- Holds a pump's controller board upright behind its motor.
- Datum: the board's centre, seen from behind; x right, y up, in mm.
- Board: 56 x 110, on four pressed-in M3 posts at x ±24, y ±50.
- It hangs on the rear edge of an 8 thick plate that spans y -2 to 6. Two M3 screws enter there at (-3, 2) and (17, 2).
- In front, the motor's body comes within 1.8 of the carrier when it is shifted fully back to tension its belt.
- Load: the board's small weight, and plugs pressed home with up to 20 N at y ±48.
- Dry, indoors, inside a case.
- Quantity 60 a year.

Nothing here needs a bend, so the carrier is a flat aluminium plate, laser-cut in one go with all its holes. At 60 x 114 mm it stands 2 mm proud of the board on every side and protects its edges.

The posts press into four 4.2 mm holes, and two 3.4 mm holes take the fixing screws. These sit off centre, because the board does.

The plugs set the thickness. A push of 20 N at the lower end acts 46 mm below the edge that supports the plate, so the moment is 920 N mm. Across the row of screw holes 53 mm of width remain. At 2 mm thick that section has a modulus of 35 mm³, and the stress is 26 MPa, well within what this alloy bears. The end bends by about 0.2 mm, well short of the motor; half the thickness would bend eight times as far.

The part in CadQuery (millimetres):

```python
"""Board carrier."""

import cadquery as cq

LEFT = (-1, 0, 0)
AFT = (0, 1, 0)
CLEAR = {2: 2.4, 2.5: 2.9, 3: 3.4}
CLINCH_HOLE = {2.5: 4.2, 3: 4.2, 4: 5.4}


def corners(x, y):
    return [(i * x, j * y) for i in (-1, 1) for j in (-1, 1)]


PLATE_T = 1.5
BRACKET_T = 2
PUMP = cq.Vector(27.7, PLATE_T, 31)
SHOULDER = 71
DECK_T = 8
DECK_END = 94
PUMP_BOARD_HOLES = corners(24, 50)
PUMP_BOARD_AT, CARRIER_SIZE, CARRIER_X = (7, 73), (60, 114), 10
CARRIER = cq.Plane(
    origin=PUMP + cq.Vector(PUMP_BOARD_AT[0], DECK_END, PUMP_BOARD_AT[1]),
    xDir=LEFT,
    normal=AFT,
)


def on(plane, point):
    """Where a point of the product lies on a panel."""
    return plane.toLocalCoords(point).toTuple()[:2]


CARRIER_SPOTS = [
    on(CARRIER, PUMP + cq.Vector(x, 0, SHOULDER + DECK_T / 2))
    for x in (-CARRIER_X, CARRIER_X)
]

carrier = (
    cq.Workplane("XY")
    .rect(*CARRIER_SIZE)
    .extrude(BRACKET_T)
    .edges("|Z")
    .fillet(3)
    .faces(">Z")
    .workplane(origin=(0, 0, BRACKET_T))
    .pushPoints(PUMP_BOARD_HOLES)
    .hole(CLINCH_HOLE[3])
    .faces(">Z")
    .workplane(origin=(0, 0, BRACKET_T))
    .pushPoints(CARRIER_SPOTS)
    .hole(CLEAR[3])
)

result = carrier
```
